- Keeps a pool robot's wheel on its fixed stub axle and holds the hub cap. Four per robot, 120,000 a year.
- Datum: the axle's end face, heights outward.
- Axle: 20.4 mm across at its end; a central hole for a 3.9 mm screw, head 7.4; two holes 2.7 mm wide through its 3 mm end wall, 6 mm either side of centre.
- Wheel bush: turns with the wheel; its end lies 0.4 mm below the datum, from radius 10.85 to 15.
- Hub cap: inside radius 13.45; a snap bead of radius 13.0 lies at heights 0.95 to 1.25, a shoulder at 3.0.
- The wheel pushes outward with up to 38 N while turning either way. It must not loosen the screw.
- Runs in pool water without grease.

A turning wheel rubs on this piece and would gradually undo a plain washer and its screw. Two pegs, 2.45 mm thick and 2.6 long, key it to the axle, so friction never reaches the screw.

Acetal slides well on the bush when wet and moulds accurately. The disc is 3 mm thick with a radius of 12.8, which overlaps the bush's end by 1.9 mm. At 38 N that is about 0.3 MPa.

For the cap, three lobes 7 mm wide reach out to radius 13.4. They start 1.35 mm up, so the cap's bead snaps 0.4 mm beneath them and its shoulder rests on top. Three short lobes let the cap's rim give between them.

One flat, 11.9 mm from centre, takes the gate. Its vestige stays clear of the cap, and the flat still covers the bush by 1 mm.

CAD program (CadQuery, mm):

```python
"""Wheel retainer. Two pegs key it to the stub axle, so that the wheel can't undo its screw. A flat between two lobes keeps the gate's vestige off the cap."""

import math
import cadquery as cq

SIDES = (1, -1)
WALL = 3
DRAFT = math.tan(math.radians(1))
GATE_SINK = 0.7  # room for the vestige of a gate
RETAINER_R = 13.4
KEY_R = 6
RETAINER_FLAT, RETAINER_WAIST = RETAINER_R - 0.8 - GATE_SINK, 1.35


def turned(profile):
    """A profile (radius, height) revolved about the Z axis."""
    return cq.Workplane("XZ").polyline(profile).close().revolve(360, (0, 0, 0), (0, 1, 0))


r, flat, waist = RETAINER_R, RETAINER_FLAT, RETAINER_WAIST
retainer = turned([(2.15, 0), (r - 0.63, 0), (r - 0.6, waist), (r - 0.63, WALL), (2.15, WALL)])

sector = (
    cq.Workplane("XY", origin=(10, 0, 1))
    .rect(20, 7)
    .workplane(offset=3)
    .rect(19.8, 6.8)
    .loft(ruled=True)
)
lobe = turned([(10, waist), (r, waist), (r - 0.02, 1.9), (r - 0.7, WALL), (10, WALL)]).intersect(sector)
for k in range(3):
    retainer = retainer.union(lobe.rotate((0, 0, 0), (0, 0, 1), 120 * k))

for s in SIDES:
    peg = cq.Solid.makeCone(
        2.45 / 2, 2.45 / 2 - DRAFT * 2.6, 2.6, cq.Vector(0, s * KEY_R, 0), cq.Vector(0, 0, -1)
    )
    retainer = retainer.union(cq.Workplane(obj=peg))

retainer = retainer.cut(
    cq.Workplane("XZ")
    .polyline([(-r, 0), (0.03 - flat, 0), (-flat, waist), (0.03 - flat, WALL), (-r, WALL)])
    .close()
    .extrude(8, both=True)
)

result = retainer
```
